Two openings in the flat wall of a spindle's terminal box need sealing against dust and water jets to IP55. Each is a 20 mm hole with four M2.5 screws on a 19.8 mm square round it; one is covered by a receptacle with a 25 mm square flange and a 19.1 mm insert that passes through the hole, the other by a flat plate 29 mm square. The same seal should serve both, 600 a year, with some oil mist about.

One flat seal has to suit a 25 mm flange and a 29 mm plate, so I make it 27 mm square: 1 mm shows round the flange, and the plate covers it by 1 mm. The sheet is 1 mm nitrile rubber, which stands oil mist, and the screws squeeze it to about 0.8 mm.

The 20 mm bore matches the opening and clears the insert. The screw holes are 3 mm, so a 2.5 mm screw passes without dragging the rubber. That leaves 2.5 mm between each hole and the bore, and 2.1 mm to the outer edge, enough to cut cleanly. The smaller flange presses only 1.1 mm of that outer strip, which is still enough to seal right beside a screw. Laser cutting needs no die, and 600 small pieces a year would hardly repay one. The corners are rounded by 2 mm.

CAD program (CadQuery, mm):

```python
"""Gasket."""

import cadquery as cq

FLANGE_HOLES = 19.8
GASKET = 27
GASKET_T = 1
RECEPTACLE_BORE = 20

result = (
    cq.Workplane("XY")
    .rect(GASKET, GASKET)
    .extrude(GASKET_T)
    .edges("|Z")
    .fillet(2)
    .faces(">Z")
    .workplane(origin=(0, 0, GASKET_T))
    .hole(RECEPTACLE_BORE)
    .faces(">Z")
    .workplane(origin=(0, 0, GASKET_T))
    .rarray(FLANGE_HOLES, FLANGE_HOLES, 2, 2)
    .hole(2 * 1.5)
)
```
